An AC magnet's pull drops to zero 100 times a second, and the contactor would chatter. Please design the closed conductor that delays part of the flux in one outer pole of the core.

Take the core's centre line as x = 0 and the pole face as z = 0. The pole runs from x = 24 to 33 mm and is 30 mm deep. A slot across it, centred at x = 27.15 mm, is 2 mm deep, 1.7 mm wide at the mouth and 2.2 mm at the floor. The conductor goes round the 5 mm of pole outside the slot.

The armature lands on the pole face at every closing, so nothing may stand above z = 0. The coil former ends at x = 23 mm and the housing wall is at 42.4 mm. Expect roughly 4.5 W of loss in the ring and a core at 116 °C, both to be tested. It must not work loose. We use 4,000 a year.

The ring works by the current that the pole's flux drives round it, so it needs low resistance and no joint. It is blanked in one piece from 1.5 mm copper ETP, with bars 1.5 mm wide.

Its 5.2 x 32 mm eye passes over the 5 x 30 mm piece of pole with 0.1 mm at the sides and 1 mm at the ends. The inner bar drops through the 1.7 mm mouth of the slot and is then upset to 1.1 mm high, so that it spreads into the dovetail. That holds the ring without glue, which the heat and the blows would work on.

Upsetting costs no conductor: about 2.05 x 1.1 = 2.26 mm² in the slot, against 1.5 x 1.5 = 2.25 mm² in the other bars. With the ring on the slot's floor, its highest part is 0.5 mm below the pole face, clear of the armature.

The model, in CadQuery:

```python
"""Shading ring, drawn as upset in its slot.

The origin is the middle of the eye, on the slot's floor: x = 30.5 mm from the core's centre line and 2 mm below the pole face.
X points away from the centre line, Z toward the armature.
"""

import math

import cadquery as cq

STACK = 30
RING_T = 1.5
RING_EYE = 5.2
RING_SLOT, RING_BAR = (RING_T + 0.2, STACK), (RING_EYE + RING_T) / 2
RING_DEPTH, DOVETAIL, RING_STAKED = 2, 7, 1.1  # the ring's inner bar is upset into a dovetail

eye, bar = (RING_EYE, STACK + 2, 0.8), (-RING_BAR, 0)

opening = (
    cq.Workplane("XY")
    .rect(eye[0], eye[1])
    .extrude(RING_T)
    .edges("|Z")
    .fillet(eye[2])
)
ring = (
    cq.Workplane("XY")
    .rect(eye[0] + 2 * RING_T, eye[1] + 2 * RING_T)
    .extrude(RING_T)
    .edges("|Z")
    .fillet(eye[2] + RING_T)
    .cut(opening)
)

# the dovetail is widest at z = 0 and narrows to the slot's size at RING_DEPTH
spread = 2 * RING_DEPTH * math.tan(math.radians(DOVETAIL))
dovetail = (
    cq.Workplane("XY")
    .center(*bar)
    .rect(RING_SLOT[0] + spread, RING_SLOT[1] + spread)
    .extrude(RING_DEPTH, taper=DOVETAIL)
)
clearance = (
    cq.Workplane("XY", origin=(0, 0, RING_STAKED))
    .center(*bar)
    .rect(RING_SLOT[0] + 2 * 0.15, RING_SLOT[1] + 2 * 0.15)
    .extrude(RING_DEPTH - RING_STAKED)
)

result = ring.union(dovetail).cut(clearance)
```
